Closes the rear end of a tracked robot's hull. Heights are from the ground, distances aft from the hull's middle.
- Hull side walls: 247 mm apart inside. Their rear edge runs from the floor (258 aft, 63 high) through 295/91, 295/161.5 and 265/188, then level forward to 201/188.
- Side rims of the hull: 225 mm apart inside, 203.5 high. The rim must carry on across the tail at 201 aft, as the deck with a 50 kg payload rests on it all round.
- Switch panel, 214 x 52 mm, lies on top, centred 237 aft; four M3 screws on 196 x 42. Its fittings hang through, within 180 x 32.
- Handle on the end wall: two M6 screws 120 apart, 132 high, put in from outside. It lifts this end of the empty robot, about 100 N.
- Outdoors, rain and mud.
- 300 a year.

One strip of sheet can follow the whole end profile, so I laser-cut it and fold it four times: lower chamfer, end wall, upper chamfer, top and rim. It is 1.5 mm S355, welded to the side walls along their edges and then powder coated. That leaves seams only at the sides and the floor.

The body is 247 mm wide to fit between the walls, but the upstand that forms the rim narrows to 225 to pass between the side rims. Notches at its foot keep the fold clear of the corners.

The top has a 184 x 36 mm opening, 2 mm clear of the panel's fittings all round, which leaves a ledge for the panel to lie on. An M6 thread would get only one and a half turns in this sheet, so the handle's holes are 8.7 mm for clinch nuts, and the panel's are 4.2 mm for M3 ones. Both sets of screws then go in from outside.

CAD program (CadQuery, mm):

```python
"""Hull tail."""

import cadquery as cq

sheet_t, bend_r = 1.5, 1.5  # cut edges on the outside and at the rim are broken by 0.3 before coating
bend_out = bend_r + sheet_t
hull_x, hull_y = 125, 295  # half width, half length
floor_z, top_z, deck_z = 63, 188, 205
top_y, floor_y = 265, 258  # where the chamfers leave top and floor
brow_z, chin_z = 161.5, 91  # where they meet the end walls
rim_x, rim_y, rim_z = 114, 201, deck_z - sheet_t
wall_x = hull_x - sheet_t
rim_in_x = rim_x - sheet_t
handle_x, handle_z = 60, 132  # machine handle, holes 120 apart
clinch = {3: (4.2, 6.3, 1.5), 4: (5.4, 7.9, 2), 6: (8.7, 11, 4)}  # clinch nuts: shank, body, height
panel_y, panel_l, panel_w = 237, 214, 52
panel_screws = [(x, y) for x in (-98, 98) for y in (-21, 21)]


def bent_sheet(line):
    """A bent sheet across the hull, its section to the left of line (y, z)."""
    points = [cq.Vector(*p) for p in line]
    ways = [(b - a).normalized() for a, b in zip(points, points[1:])]
    near, far = [], []
    bends = {bend_r: [], bend_out: []}
    for p, a, b in zip(points, ways[:1] + ways, ways + ways[-1:]):
        q = p + cq.Vector(0, 0, 1).cross(a + b) * (sheet_t / (1 + a.dot(b)))
        near.append(p)
        far.append(q)
        turn = a.cross(b).z
        if abs(turn) > 1e-6:
            inner, outer = (q, p) if turn > 0 else (p, q)
            bends[bend_r].append(cq.Vector(0, inner.x, inner.y))
            bends[bend_out].append(cq.Vector(0, outer.x, outer.y))
    sheet = (
        cq.Workplane("YZ", origin=(-wall_x, 0, 0))
        .polyline([(p.x, p.y) for p in near + far[::-1]])
        .close()
        .extrude(2 * wall_x)
    )
    for radius, corners in bends.items():
        sheet = (
            sheet.edges("|X")
            .filter(lambda e: any((e.Center() - c).Length < 0.01 for c in corners))
            .fillet(radius)
        )
    return sheet


end_line = [(floor_y + 1, floor_z + 0.5), (hull_y, chin_z), (hull_y, brow_z), (top_y, top_z), (rim_y, top_z), (rim_y, rim_z)]
root, ear, notch = rim_y + bend_r, rim_y + 0.2, rim_y + bend_r + 1.5

# Rim, top, chamfers and end wall
tail = bent_sheet(end_line)

# The rim stops short of the side walls, with a relief notch at each end of its bend
relief = (
    cq.Workplane("XY", origin=(0, 0, top_z - sheet_t))
    .polyline([(rim_in_x, 0), (rim_in_x, notch), (rim_x, notch), (rim_x, root), (hull_x, root), (hull_x, 0)])
    .close()
    .extrude(deck_z)
    .edges("|Z and >Y")
    .fillet(0.7)
)
tail = tail.cut(relief).cut(relief.mirror("YZ"))

# Ears beside the rim
ears = (
    cq.Workplane("XY", origin=(0, (root + ear) / 2, top_z - sheet_t))
    .pushPoints([(s * (rim_x + wall_x) / 2, 0) for s in (1, -1)])
    .rect(wall_x - rim_x, root - ear)
    .extrude(sheet_t)
)
tail = tail.union(ears)

# Machine handle
handle_holes = (
    cq.Workplane("XZ", origin=(0, hull_y, handle_z))
    .pushPoints([(handle_x, 0), (-handle_x, 0)])
    .circle(clinch[6][0] / 2)
    .extrude(2 * sheet_t)
)
tail = tail.cut(handle_holes)

# Panel opening and its screws
opening = (
    cq.Workplane("XY", origin=(0, panel_y, top_z))
    .rect(panel_l - 30, panel_w - 16)
    .extrude(-sheet_t)
    .edges("|Z")
    .fillet(3)
)
screw_holes = (
    cq.Workplane("XY", origin=(0, panel_y, top_z))
    .pushPoints(panel_screws)
    .circle(clinch[3][0] / 2)
    .extrude(-sheet_t)
)
tail = tail.cut(opening).cut(screw_holes)

result = tail
```
